Each front wheel of a 1 kg model car runs on two ball bearings with 4 mm bores, and this part carries them on a nylon steering knuckle. Measure from the knuckle's outer face. Its bore is 3.95 mm wide and 9.9 mm deep, open at the back, where an E-clip for a 3.2 mm groove must hold the part. The first bearing's inner ring, 5.6 mm across, starts at 1.5 mm, and the stack of rings and spacer ends at 16.4 mm. There a 1.5 mm shim and an M4 locknut clamp the stack; the part must not turn with the nut. The tyre's middle is at 15.6 mm, and in a hard bend the tyre, 27 mm in radius, takes 5 N upward and 5 N sideways. Two a year.

Everything here is round and on one axis, so it is turned from stainless 303, which cuts cleanly and won't rust in the bearings.

The inner end is 4.03 mm thick, 0.08 mm over the knuckle's bore, and knurled so that tightening the locknut can't spin it. A groove 1.4 mm from that end takes the clip as a second hold. A shoulder 5.5 mm across and 1.5 mm thick stops against the knuckle and bears on the first inner ring only, so the clamp force never reaches the balls. Beyond it the shaft is ground to 3.99 mm, for the bearings to slide on, and ends in 7.5 mm of M4 thread for shim and nut.

At the knuckle's face the two loads give at most 5 × 15.6 + 5 × 27 = 213 N mm, if both bend the axle the same way. On a 4 mm shaft that is 213 / 6.3 = 34 MPa, which leaves several times as much for knocks.

The model, in FreeCAD:

```python
"""Stub axle. z runs outward from its inner end; the knuckle's outer face is at z = 12.25.
The knurl, from z = 3 to z = 8, is not drawn."""

import FreeCAD as App
import Part
from FreeCAD import Vector

GROOVE_W = 0.65
LEAD_IN = 0.3
PRINT_PLAY = 0.3
FRONT_TRACK = 150
TYRE_W = 33
WEB_Z = 14
WEB_T = 2.5
WEB_TOP = WEB_Z + WEB_T
FRONT_HUB_Z = 3
FRONT_RIM_X = (FRONT_TRACK - TYRE_W) / 2
AXLE_D = 4
FLANGE_T = 0.6
SHAFT_D = 3.99
SHOULDER_D = 5.5  # bears on a bearing's inner ring only
HUB_FLOAT = 0.2  # the outer front bearing's flange stands off the printed hub, whose scatter then can't load the balls
INNER_SEAT_X, OUTER_SEAT_X = FRONT_RIM_X + FRONT_HUB_Z, FRONT_RIM_X + WEB_TOP + HUB_FLOAT
KNUCKLE_BACK_X = 49.5
STUB_GROOVE = 3.2
STUB_END = 1.4
STUB_THREAD = 7.5
STUB_CLIP_X = KNUCKLE_BACK_X - PRINT_PLAY - GROOVE_W  # the groove stays open behind a knuckle that prints long
STUB_X = STUB_CLIP_X - STUB_END
STUB_FIT_D, STUB_SHOULDER_L = 4.03, 1.5  # its inner end is pressed into the knuckle up to the shoulder
KNUCKLE_NOSE_X = INNER_SEAT_X - FLANGE_T - STUB_SHOULDER_L
STUB_FIT_L = KNUCKLE_NOSE_X - STUB_X
SHIM_X = OUTER_SEAT_X + FLANGE_T
STUB_L = SHIM_X + STUB_THREAD - STUB_X


def ring(outside, bore, length):
    return Part.makeCylinder(outside / 2, length).cut(Part.makeCylinder(bore / 2, length))


shaft = Part.makeCylinder(SHAFT_D / 2, STUB_L - STUB_FIT_L, Vector(0, 0, STUB_FIT_L))  # M4 on the outer end
fit = Part.makeCylinder(STUB_FIT_D / 2, STUB_FIT_L)
axle = fit.fuse(shaft).removeSplitter()
ends = [
    e
    for e in axle.Edges
    if isinstance(e.Curve, Part.Circle)
    and (abs(e.CenterOfMass.z) < 1e-4 or abs(e.CenterOfMass.z - STUB_L) < 1e-4)
]
axle = axle.makeChamfer(LEAD_IN, ends)
shoulder = Part.makeCylinder(SHOULDER_D / 2, STUB_SHOULDER_L, Vector(0, 0, STUB_FIT_L))
axle = axle.fuse(shoulder).removeSplitter()
axle = axle.cut(ring(AXLE_D + 1, STUB_GROOVE, GROOVE_W).translated(Vector(0, 0, STUB_END)))

result = axle
Part.show(result)
```
